Design the upright wall that ties a robot's front and rear posts together on each side. One wall must serve both sides, turned half round. Take its middle as x 0, heights from the ground.

It stands on a plate at z 159 between posts whose facing sides are at x ±295. A plastic deck rests on it at z 348. Two channels 30 wide cross the robot at x ±80, are lowered in from above, and are screwed with M4 at z 330; a bracket uses x -270 and -125 at that height. A light band has M4 fixings at z 204, x 0 and ±280. A lead passes at x 215, z 174.

At whichever end is the rear, a castor plate swings up to z 176 from x 261 outward. Braking a full load pushes 150 N along the wall's top. Mass matters. 400 a year, dry rooms.

The load is small and lies in the wall's plane, so thin sheet will do: 2 mm S235, laser-cut, with a 16 mm lip bent inward along the top. The lip stiffens the edge and gives the deck a broad rest.

Three windows of 165 x 76 take off nearly 0.6 kg. They leave 25 mm webs between them and 22.5 mm at the ends. Shared by four webs, 150 N bends each with about 1.4 N m, which is under 10 MPa.

Both lower corners are notched to z 180, because either end may be the one over the castor. The lip is cut away for 32 mm at each channel, so those drop straight in. The light band's fixings are pressed standoffs in 7.1 mm holes. Three tabs along the foot place the wall on the floor plate for welding.

CAD program (CadQuery, mm):

```python
"""Side wall. x along the robot, y up, z outward from its outer face."""

import cadquery as cq

DECK_Z = 352
TOP_WALL = 4
FIX_Y = 310
BAND_SCREW_Z = 204
SIDE_BAND_SCREWS = (-280, 0, 280)
FLOOR_T = 4
THIN = 2
STANDOFF_HOLE = 7.1
TAB = 20
TAB_SHORT = 0.5
SIDE_TABS = (-190, 0, 190)
FLOOR_Z = 155
FLOOR_TOP = FLOOR_Z + FLOOR_T
WALL_TOP = DECK_Z - TOP_WALL
WALL_LIP = 16
WINDOW, WINDOW_Z, WINDOW_PITCH = (165, 76), 274, 190
POST = 30
BEAM = (30, 22)
BEAM_Y = 80
HANG_Z = 330
PAD_HEAD = (258, 180)  # x and y of the inner upper corner of the notch over the castor plate
WALL_GROMMET = (20, 15)
GROMMET_Z = 174
SIDE_LEAD = 215
PLATE_SCREWS = (-270, -125)
CLEAR = {3: 3.4, 4: 4.5, 5: 5.5, 6: 6.6, 8: 9, 10: 11}  # ISO 273, medium


def wall_tabs(places):
    """Tabs along x that stand out below the wall, into the floor."""
    return (
        cq.Workplane("XZ", origin=(0, FLOOR_TOP, -THIN / 2))
        .pushPoints([(x, 0) for x in places])
        .rect(TAB, THIN)
        .extrude(FLOOR_T - TAB_SHORT)
    )


def openings(places, width, height, r):
    """Cutters with rounded corners, as deep as the lip."""
    return (
        cq.Workplane("XY")
        .pushPoints(places)
        .rect(width, height)
        .extrude(-WALL_LIP)
        .edges("|Z")
        .fillet(r)
    )


half, tenons = FIX_Y - POST / 2, wall_tabs(SIDE_TABS)
bend = 2 * THIN  # outer radius; the inner one is THIN
wall = (
    cq.Workplane("YZ")
    .moveTo(FLOOR_TOP, 0)
    .lineTo(WALL_TOP - bend, 0)
    .tangentArcPoint((WALL_TOP, -bend), relative=False)
    .lineTo(WALL_TOP, -WALL_LIP)
    .lineTo(WALL_TOP - THIN, -WALL_LIP)
    .lineTo(WALL_TOP - THIN, -bend)
    .tangentArcPoint((WALL_TOP - bend, -THIN), relative=False)
    .lineTo(FLOOR_TOP, -THIN)
    .close()
    .extrude(half, both=True)
    .union(tenons)
)

wall = wall.cut(openings([(x, WINDOW_Z) for x in (-WINDOW_PITCH, 0, WINDOW_PITCH)], *WINDOW, 20))
# the castor's pad rises under whichever end is the rear
wall = wall.cut(
    openings([(-half, FLOOR_TOP), (half, FLOOR_TOP)], 2 * (half - PAD_HEAD[0]), 2 * (PAD_HEAD[1] - FLOOR_TOP), 5)
)
# the deck beams drop in through the lip
wall = wall.cut(openings([(-BEAM_Y, WALL_TOP), (BEAM_Y, WALL_TOP)], BEAM[0] + 2, 7 * THIN, 2))

wall = (
    wall.copyWorkplane(cq.Workplane("XY"))
    .pushPoints([(x, BAND_SCREW_Z) for x in SIDE_BAND_SCREWS])
    .circle(STANDOFF_HOLE / 2)
    .cutBlind(-WALL_LIP)
    .copyWorkplane(cq.Workplane("XY"))
    .pushPoints([(x, HANG_Z) for x in (*PLATE_SCREWS, -BEAM_Y, BEAM_Y)])
    .circle(CLEAR[4] / 2)
    .cutBlind(-WALL_LIP)
    .copyWorkplane(cq.Workplane("XY"))
    .pushPoints([(SIDE_LEAD, GROMMET_Z)])
    .circle(WALL_GROMMET[0] / 2)
    .cutBlind(-WALL_LIP)
)

result = wall
```
